The encoder cover of a servo motor must keep out water at IP67, and this seal closes its joint with a flat bracket face. Taking that face as datum, the cover has a ledge 0.8 mm below it and 1 mm wide, running round a room 35.7 mm square whose corners are filled by posts of 4.76 mm radius centred at (±16.26, ±16.26). Along most of each side the ledge's outer wall is cut away, and a lip on the bracket, 0.7 mm high, takes its place in the same line. The seal is fitted to the cover first, must stay put while the cover is turned and lowered over a round board 32 mm across, and then lives at up to about 80 °C near oil and grease; 20,000 a year.

NBR resists oil and bears the temperature. Moulding gives a shaped section, which a flat die-cut gasket could not have.

The sealing plate is 1 mm thick in a 0.8 mm space, so the joint squeezes it by 20 % and the ledge sets the limit. Its outline follows the ledge round the four posts, 0.1 mm inside the ledge's outer wall.

On a ledge only 1 mm wide a flat ring could slip inward unseen. A skirt 0.8 mm thick and 1.5 mm deep therefore fits against the room's wall and keeps the gasket from slipping inward. Nothing pinches a skirt of the room's own size: moulded 0.2 mm small across, which is a normal tolerance, it is loose, and the gasket can drop out when the cover is turned open side down. The skirt's outside is therefore 0.2 mm larger than the room all round, or 36.1 mm across, which still leaves 0.2 mm of pinch across such a small one. The pinch can press the gasket inward until its outline is 0.3 mm from the ledge's outer wall, and the plate then still covers 0.7 mm of the ledge. The 33 mm bore clears the board by 0.5 mm all round as moulded, and by at least 0.3 mm when pinched. One face is flat, which gives the mould a simple parting plane.

The model, in CadQuery:

```python
"""Cover gasket. Origin: the plate's face on the ledge, 0.8 mm below the bracket's face; z points to the bracket."""

import math
import cadquery as cq


def polar(r, angle):
    return r * math.cos(math.radians(angle)), r * math.sin(math.radians(angle))


SIZE = 40
PCD = 46
CORNER = polar(PCD / 2, 45)[0]
CHAMFER = 0.3
BOARD_D = 32
COVER_W = 39.7
NOTCH_AT = 13.2
COVER_WALL = 2
POST_WALL = 1.7
RIM_W = 1
INSIDE_R = 0.8
GASKET_T = 1
GASKET_BORE = BOARD_D + 1
GASKET_PLAY = 0.1
SKIRT_T, SKIRT_L = 0.8, 1.5  # the gasket's skirt fits inside the cover's wall and keeps it on its ledge
SKIRT_PINCH = 0.2  # the skirt is larger than the room by this all round, so that the gasket stays in when the cover is turned


def room(grow, height):
    """The encoder's room in the cover, between the four corner posts, grown outward."""
    half, post = COVER_W / 2 - COVER_WALL + grow, NOTCH_AT - POST_WALL + grow
    posts = (
        cq.Workplane("XY")
        .rarray(2 * post + SIZE, 2 * post + SIZE, 2, 2)
        .rect(SIZE, SIZE)
        .extrude(height)
        .edges("|Z")
        .fillet(CORNER - post)
    )
    return (
        cq.Workplane("XY")
        .rect(2 * half, 2 * half)
        .extrude(height)
        .cut(posts)
        .edges("|Z")
        .filter(lambda e: max(abs(e.Center().x), abs(e.Center().y)) > half - 0.01)
        .fillet(max(INSIDE_R + grow / 2, CHAMFER))
    )


result = (
    room(RIM_W - GASKET_PLAY, GASKET_T)
    .union(room(SKIRT_PINCH, -SKIRT_L))
    .cut(room(SKIRT_PINCH - SKIRT_T, -SKIRT_L))
    .faces(">Z")
    .workplane(origin=(0, 0, 0))
    .hole(GASKET_BORE)
)
```
